Commands reach a satellite at 149 MHz through this rod aerial, which is earthed to the deck at its foot and fed a little way along. The deck is 13 mm thick, with a 4.5 mm hole under the foot; 34 mm from the foot stands a feed post, its shoulder 161 mm above the deck and topped by a spigot 3 mm across and 7 mm long. Keep clear of a drum whose axis lies 341 mm from the foot in the direction of the post and 130 mm aside: it is 245 mm across, with a 260 mm lip at its foot and a 276 mm cap from 174 mm up, and later rises straight off. Launch brings 10 g in any direction, and two aerials are built a year.

A quarter wave at 149 MHz is 503 mm. The feed post has to meet the rod from below, so the rod turns level just above the post's shoulder. It rises 165 mm and runs 295 mm along. Round the bend that makes about 453 mm, some 10% short, because a longer arm would close on the drum. The end already lies about 12 mm from its side, 4 mm from the path of its lip and 5 mm below its cap, and the match must be set on the bench.

I use 7.94 mm 6061 rod, bent in the softer T4 temper on a 16 mm radius and then aged. An M4 thread in the foot draws it onto the deck, which earths it.

The post's spigot passes a 3.1 mm hole and is welded. That is the weak section: 261 mm of overhang at 10 g bends it with 0.45 N m, or about 22 MPa across the drilled rod. Welding softens the metal there, so this spot needs watching in the shake test.

The model, in CadQuery:

```python
"""F aerial."""

from math import radians, tan
import cadquery as cq

PITCH = {2.5: 0.45, 3: 0.5, 4: 0.7, 5: 0.8, 6: 1.0, 8: 1.25}
ROD_D = 7.938
ROD_R = 16
ROD_TAP = 9
F_H = 165
F_ARM = 295
F_FEED = 34
F_SPIGOT = 3


def tapped(d, depth):
    """A blind thread on its tap drill, which goes two and a half pitches deeper."""
    drill_r = (d - PITCH[d]) / 2
    drill_depth = depth + 2.5 * PITCH[d]
    return (
        cq.Workplane("XZ")
        .polyline([
            (0, 0),
            (d / 2, 0),
            (d / 2, depth),
            (drill_r, depth),
            (drill_r, drill_depth),
            (0, drill_depth + drill_r / tan(radians(59))),
        ])
        .close()
        .revolve(360, (0, 0, 0), (0, 1, 0))
    )


path = (
    cq.Workplane("XZ")
    .lineTo(0, F_H - ROD_R)
    .tangentArcPoint((ROD_R, F_H), relative=False)
    .lineTo(F_ARM, F_H)
)

aerial = (
    cq.Workplane("XY")
    .circle(ROD_D / 2)
    .sweep(path)
    .faces("<Z or >X")
    .edges()
    .chamfer(0.5)
    .cut(tapped(4, ROD_TAP))
)

feed_hole = (
    cq.Workplane("XY")
    .center(F_FEED, 0)
    .circle((F_SPIGOT + 0.1) / 2)
    .extrude(F_H + ROD_D)
)

result = aerial.cut(feed_hole)
```
